The front wall of an unmanned vehicle carries lamps and a camera shade that stand 4 mm proud of it, and this dark cover makes the face flush, so that branches don't catch their edges. It is clamped between the aluminium wall and a metal frame, 614 mm wide and reaching from 660 to 859 mm above ground. Measured from the middle, eight M5 screws pass at ±298 (heights 674 and 806) and ±100 (674 and 835), and two M8 at ±278, 806. The lamps are 130 × 50 mm with corners of 6 mm radius, at ±205, 745. The shade is 130 mm wide from 690 to 766 mm, and 70 mm wide up to 806, with corners of 4 mm radius. Two 8 mm plates pass through the upper edge, centred at ±289, and reach down to 822. It is fitted at 20 °C, and sees -20 °C and, in the sun, 70 °C. Yearly need: 30.

Heat decides the holes. Polycarbonate grows about 45 millionths per kelvin more than the aluminium wall, so at the outer screws, 298 mm out, a 50 K change moves it by 0.67 mm. The M5 holes are therefore 7 mm, which leaves 1 mm all round, and the M8 holes 10.5 mm. The frame hides them.

I choose smoked polycarbonate because it takes knocks from branches and stones without shattering. The sheet is 4 mm, as the lamps stand that far out. For 30 a year it is routed flat, with no tool to pay for.

Two slots, 14 mm wide and 40 deep, let it slide up behind the 8 mm plates. The shade's opening has 0.5 mm of play. That would be too tight at the lamps: at a lamp's outer edge, 40 K of cooling uses about 0.49 mm of it, and the lamp can sit 0.25 mm off in its own screw holes. The play could thus fall 0.24 mm short, and the pane would press on the lamps at -20 °C. The lamp openings are therefore 133 × 53 mm, which gives 1.5 mm of play all round and leaves 0.76 mm at that edge. The 7 mm holes let the pane itself sit 1 mm off, so fit it well centred.

The part in FreeCAD (millimetres):

```python
"""Front pane."""

import FreeCAD as App
import Part
from FreeCAD import Vector


def both(*spots): return [(s * x, y) for x, y in spots for s in (1, -1)]


def symmetric(*half): return [*half, *((-x, y) for x, y in reversed(half))]


BAND_Z = 660
PANE_T = 4
BEZEL_X = 307
BEZEL_TOP = 859
PANE_HOLE = {5: 7, 8: 10.5}  # oversize, as polycarbonate grows three times as much as the wall
BEZEL_SCREWS = both((298, 674), (298, 806), (100, 674), (100, 835))
WORK_LAMP_AT = (205, 745)
WORK_LAMP_SIZE = (130, 50)
LAMP_PLAY = 1.5  # in the cold the pane shrinks by 0.49 at a lamp's outer edge, and the lamp can sit 0.25 off
CAMERA_Z = 728
HOOD_SIZE = (130, 76)
SIGHT_Z, SIGHT_SIZE = 788, (70, 36)
GUSSET_X = 283
GUSSET_T = 5
INDEX_X = 285
INDEX_T = 8
INDEX_TAB_Z, INDEX_SLOT = 822, 14  # its tab is welded to the end wall, through a slot in pane and bezel
GATE_STOPS = both((GUSSET_X - GUSSET_T, 806))


def outline(*corners, r):
    """A polygon with its corners rounded to r, as thick as the pane."""
    points = [Vector(x, y, 0) for x, y in corners]
    plate = Part.Face(Part.makePolygon(points + points[:1])).extrude(Vector(0, 0, PANE_T))
    upright = [e for e in plate.Edges if e.BoundBox.ZLength > PANE_T / 2]
    return plate.makeFillet(r, upright)


def holes(spots, d):
    """Cutters for round holes."""
    return [Part.makeCylinder(d / 2, PANE_T, Vector(x, y, 0)) for x, y in spots]


def lamp_outline(size, at, play=0):
    x, y = at
    dx, dy = size[0] / 2 + play, size[1] / 2 + play
    return outline((x - dx, y - dy), (x + dx, y - dy), (x + dx, y + dy), (x - dx, y + dy), r=6 + play)


def hood_outline(play=0):
    low, top = CAMERA_Z - HOOD_SIZE[1] / 2 - play, SIGHT_Z + SIGHT_SIZE[1] / 2 + play
    step, wide, narrow = CAMERA_Z + HOOD_SIZE[1] / 2 + play, HOOD_SIZE[0] / 2 + play, SIGHT_SIZE[0] / 2 + play
    return outline(*symmetric((wide, low), (wide, step), (narrow, step), (narrow, top)), r=4)


def band_outline():
    outer, inner = (INDEX_X + INDEX_T / 2 + side * INDEX_SLOT / 2 for side in (1, -1))
    return outline(*symmetric((BEZEL_X, BAND_Z), (BEZEL_X, BEZEL_TOP), (outer, BEZEL_TOP), (outer, INDEX_TAB_Z - 3), (inner, INDEX_TAB_Z - 3), (inner, BEZEL_TOP)), r=3)


def centre_pane(lamps):
    cutters = [hood_outline(0.5)]
    cutters += [lamp_outline(WORK_LAMP_SIZE, at, play=LAMP_PLAY) for at in lamps]
    cutters += holes(BEZEL_SCREWS, PANE_HOLE[5])
    cutters += holes(GATE_STOPS, PANE_HOLE[8])
    return band_outline().cut(cutters)


result = centre_pane(both(WORK_LAMP_AT))
Part.show(result)
```
